The bearing between a faucet's swivelling spout and its fixed post. Heights are from the face that the post stands on.

- Brass post: journals at 0 to 5 mm and 45.4 to 50.4 mm, on a taper from 22.55 mm in diameter at the foot to 23.61 mm at the top. Between 8 and 42.4 mm it is 20.4 mm across. A 26 mm head begins at 50.4 mm. The sleeve goes on before the post is screwed down.
- Spout: steel tube, 28.6 mm outside and 26.6 mm inside, with some scatter. It has a 4.8 mm hole at the back, 12 mm above its end.
- The tube is pushed on from above, must lock without tools and must not scrape the face below.
- Loads: 60 N down, 11.5 N·m bending.
- Damp; turned many times a day, without lubrication.
- 50,000 a year.

Dry sliding on brass and a snap catch both point to acetal, injection moulded.

The sleeve is 50 mm long, to use both journals. Bending puts 11.5 / 0.045 = 255 N on each, about 2.3 MPa. The bore widens upward at 0.6 degrees a side, the same taper as the post, so its core draws out and the play stays 0.15 mm.

A 0.8 mm flange at the foot carries the tube and keeps it off the face below. Six slim ribs crush slightly in the tube and take up its scatter.

The catch is a 4.4 mm button on a tongue cut into the wall. It springs in 0.8 mm over 13 mm, about 1% strain, into the space around the post's waist. Its top is a ramp for the tube; its underside stays square to hold.

CAD program (FreeCAD, mm):

```python
"""Sleeve. Its ribs crush a little in the gooseneck, and so take up the scatter of the tube's bore."""

from math import radians, tan

import FreeCAD as App
import Part
from FreeCAD import Vector

DRAFT = 0.6
SLOPE = tan(radians(DRAFT))
SLEEVE_D, SLEEVE_BORE, SLEEVE_HEIGHT, SLEEVE_FLANGE, SLEEVE_RIBS = 26.2, 22.7, 50, 0.8, 6
CATCH_D = 4.4
CATCH_PROUD = 0.8
SLEEVE_CATCH = 12
TUBE_D, TUBE_WALL = 28.575, 1


def sleeve_bore(z):
    return SLEEVE_BORE + 2 * SLOPE * z


def catch(z):
    """A button on the +y side that clicks into a hole of the gooseneck; its top is a ramp."""
    bore = TUBE_D / 2 - TUBE_WALL
    top = Vector(0, bore + CATCH_PROUD, z)
    button = Part.makeCylinder(CATCH_D / 2, 1 + CATCH_PROUD, top, Vector(0, -1, 0))
    size = 3 * CATCH_D
    ramp = Part.makeBox(size, size, CATCH_D, Vector(-size / 2, -size / 2, 0))
    ramp.Placement = App.Placement(top, App.Rotation(Vector(0, 0, 1), Vector(0, 2, 0.9)))
    return button.cut(ramp)


flange = Part.makeCylinder((TUBE_D - 0.4) / 2, SLEEVE_FLANGE)
body = Part.makeCylinder(SLEEVE_D / 2, SLEEVE_HEIGHT - 1 - SLEEVE_FLANGE, Vector(0, 0, SLEEVE_FLANGE))
lead_in = Part.makeCone(SLEEVE_D / 2, (SLEEVE_D - 0.6) / 2, 1, Vector(0, 0, SLEEVE_HEIGHT - 1))

rib_x = -(TUBE_D / 2 - TUBE_WALL - 0.97)
rib = Part.makeCylinder(1, SLEEVE_HEIGHT - 3 - SLEEVE_FLANGE, Vector(rib_x, 0, SLEEVE_FLANGE)).fuse(
    Part.makeCone(1, 0.6, 2, Vector(rib_x, 0, SLEEVE_HEIGHT - 3))
)
ribs = [rib.rotated(Vector(0, 0, 0), Vector(0, 0, 1), i * 360 / SLEEVE_RIBS) for i in range(SLEEVE_RIBS)]
sleeve = flange.multiFuse([body, lead_in] + ribs)

sleeve = sleeve.cut(Part.makeCone(sleeve_bore(0) / 2, sleeve_bore(SLEEVE_HEIGHT) / 2, SLEEVE_HEIGHT))

tongue = Part.makeBox(5.6, TUBE_D, 18, Vector(-5.6 / 2, 0, SLEEVE_CATCH - 2.4))
slot = Part.makeBox(8.4, TUBE_D, 18, Vector(-8.4 / 2, 0, SLEEVE_CATCH - 3.8)).cut(tongue)

result = sleeve.cut(slot).fuse(catch(SLEEVE_FLANGE + SLEEVE_CATCH))
Part.show(result)
```
